This cover closes the front end of a robot's control cabinet and carries its sockets. Measure x forward from the arm's base axis, y from the centreline and z from the floor.

- Side panels end at x = 104, outer faces at y = ±180. The front face lies at x = 285, its corners cut back 25 mm at 45°.
- The top cover's underside is at z = 918, with 6.6 mm holes at x = 176, y = ±140.
- The floor plate's front edge, at x = 283, has M6 threads at y = ±40, z = 40.
- Floor brackets 64 wide and 50 high stand at y = ±95; levelling shifts the cabinet 4 mm either way.
- At y = ±110: 20 mm sockets at z = 316 and 258, 12 mm ones at 197, 150 and 104. A 20 mm air fitting sits at y = 78, z = 345.
- An air filter unit hangs on two M5 screws at y = 1 and 46, z = 381.
- An air tank inside reaches x = 248.
- It must come off forward with the top cover in place, and be earthed.
- 300 a year.

One sheet wraps the whole end, so there are no seams beside the sockets. It is 2 mm DC01, laser cut with all its holes, given four 45° bends and powder coated. The sides start at x = 106, 2 mm clear of the side panels.

Two tabs, 70 mm long and 55 mm deep, fold inward under the top cover and take clinch nuts for M5 screws from above. Two M6 screws hold the foot. With those four out, nothing hooks over anything and the cover slides forward.

The lower edge stops at z = 24. Two notches, 68 mm wide and up to z = 56, leave 2 mm beside each bracket and 2 mm above it at the worst levelling. Clinch nuts also take the filter unit, so one person can fit it from outside. A 6 mm hole takes a pressed-in earth stud. The lower edge, the edges of its two notches and the rear edges of the sides are ground 0.4 mm before the cover is coated. Left as the laser cuts them, the notches would be sharp just where a hand at the brackets meets them.

The model, in CadQuery:

```python
"""Front cover. With its four screws out it slides forward from under the top cover, and lays open the front feet, the sockets' backs and the arm's plug."""

import cadquery as cq

CLEARANCE = {2.5: 2.9, 3: 3.4, 4: 4.5, 5: 5.5, 6: 6.6, 12: 13.5}
CLINCH = {3: (4.2, 6.3, 1.5), 4: (5.4, 7.9, 2), 5: (6.4, 8.7, 2)}  # shank, body, height
EDGE_BREAK = 0.4  # on the cut edges that a hand meets
TOP, HALF_WIDTH, FRONT, CORNER = 920, 180, 285, 25
PANEL_SEAM = 105
PANEL_GAP = 2
SHEET = 2
TOP_FLANGE = 55
PANEL_FOOT, FOOT_SCREW_AT = 24, 40  # the panels lap the floor plate's edge, and are screwed to it from outside
TOP_SCREW_IN = 40
TOP_SCREWS = {"side": (-478, -170), "middle": (-82, 82), "front": (176,)}
FOOT_SCREWS = {"side": (-690, -410, -130), "middle": (-60, 60), "front": (-40, 40)}
LEVELLING = 4
BRACKET = (100, 50, 10)
BRACKET_WIDTH = 64
BRACKET_AT = 95
BRACKET_PLAY = 2
FRONT_STUD = (114, 375)
AIR_UNIT_AT = (-34, 345)
AIR_OUTLET = 78
AIR_SCREWS = (1, 46)
SOCKET_COLUMN, LARGE_SOCKETS, SMALL_SOCKETS = 110, (316, 258), (197, 150, 104)


def plan(rear):
    """The cabinet seen from above."""
    w, front, corner = HALF_WIDTH, FRONT, CORNER
    return [(rear, -w), (front - corner, -w), (front, corner - w), (front, w - corner), (front - corner, w), (rear, w)]


def front_holes(places, diameter):
    """Cutters through the front, at places given as (y, z)."""
    return cq.Workplane("YZ", origin=(FRONT, 0, 0)).pushPoints(places).circle(diameter / 2).extrude(-SHEET)


INNER_TOP = TOP - SHEET
STUD = 6
LARGE_SOCKET, SMALL_SOCKET = 20, 12  # panel threads M20 x 1 and M12 x 1


def sockets(heights):
    return [(side * SOCKET_COLUMN, z) for side in (-1, 1) for z in heights]


AIR_BRACKET_AT = AIR_UNIT_AT[1] + 36

back = PANEL_SEAM + PANEL_GAP / 2

# The folded sheet, open at the rear, top and bottom
part = (
    cq.Workplane("XY", origin=(0, 0, PANEL_FOOT))
    .polyline(plan(back))
    .close()
    .extrude(INNER_TOP - PANEL_FOOT)
    .edges("|Z and (not <X)")
    .fillet(2 * SHEET)
    .faces("<X or |Z")
    .shell(-SHEET)
)

# Top flanges, with reliefs beside their bends
x0, x1 = TOP_SCREWS["front"][0] - 55, TOP_SCREWS["front"][0] + 15
root = 3 * SHEET
reliefs = cq.Workplane("XY", origin=((x0 + x1) / 2, 0, INNER_TOP - root)).box(
    x1 - x0 + 2 * SHEET, 2 * HALF_WIDTH, root, centered=(True, True, False)
)
flange = (
    cq.Workplane("YZ", origin=(x0, -HALF_WIDTH, INNER_TOP))
    .moveTo(TOP_FLANGE, 0)
    .lineTo(2 * SHEET, 0)
    .tangentArcPoint((-2 * SHEET, -2 * SHEET), relative=True)
    .lineTo(0, -root - 1)
    .lineTo(SHEET, -root - 1)
    .lineTo(SHEET, -2 * SHEET)
    .tangentArcPoint((SHEET, SHEET), relative=True)
    .lineTo(TOP_FLANGE, -SHEET)
    .close()
    .extrude(x1 - x0)
)
part = part.cut(reliefs).union(flange).union(flange.mirror("XZ"))

# Room for the brackets, at any setting of the feet
notches = (
    cq.Workplane("XY", origin=(FRONT - SHEET, 0, 0))
    .pushPoints([(0, -BRACKET_AT), (0, BRACKET_AT)])
    .rect(4 * SHEET, BRACKET_WIDTH + 2 * BRACKET_PLAY)
    .extrude(BRACKET[1] + LEVELLING + BRACKET_PLAY)
)
part = part.cut(notches)

# The rear edges, the lower edge, and the notches in it
part = (
    part.edges()
    .filter(lambda e: e.Center().x < back + 0.01 or e.Center().z < 2 * FOOT_SCREW_AT)
    .filter(lambda e: abs(e.Length() - SHEET) > 0.01)
    .chamfer(EDGE_BREAK)
)

top_holes = (
    cq.Workplane("XY", origin=(0, 0, INNER_TOP))
    .pushPoints([(x, side * (HALF_WIDTH - TOP_SCREW_IN)) for side in (-1, 1) for x in TOP_SCREWS["front"]])
    .circle(CLINCH[5][0] / 2)
    .extrude(-SHEET)
)
part = (
    part.cut(top_holes)
    .cut(front_holes([(y, FOOT_SCREW_AT) for y in FOOT_SCREWS["front"]], CLEARANCE[6]))
    .cut(front_holes(sockets(LARGE_SOCKETS) + [(AIR_OUTLET, AIR_UNIT_AT[1])], LARGE_SOCKET + 0.4))
    .cut(front_holes(sockets(SMALL_SOCKETS), SMALL_SOCKET + 0.4))
    .cut(front_holes([(y, AIR_BRACKET_AT) for y in AIR_SCREWS], CLINCH[5][0]))
    .cut(front_holes([FRONT_STUD], STUD))
)

result = part
```
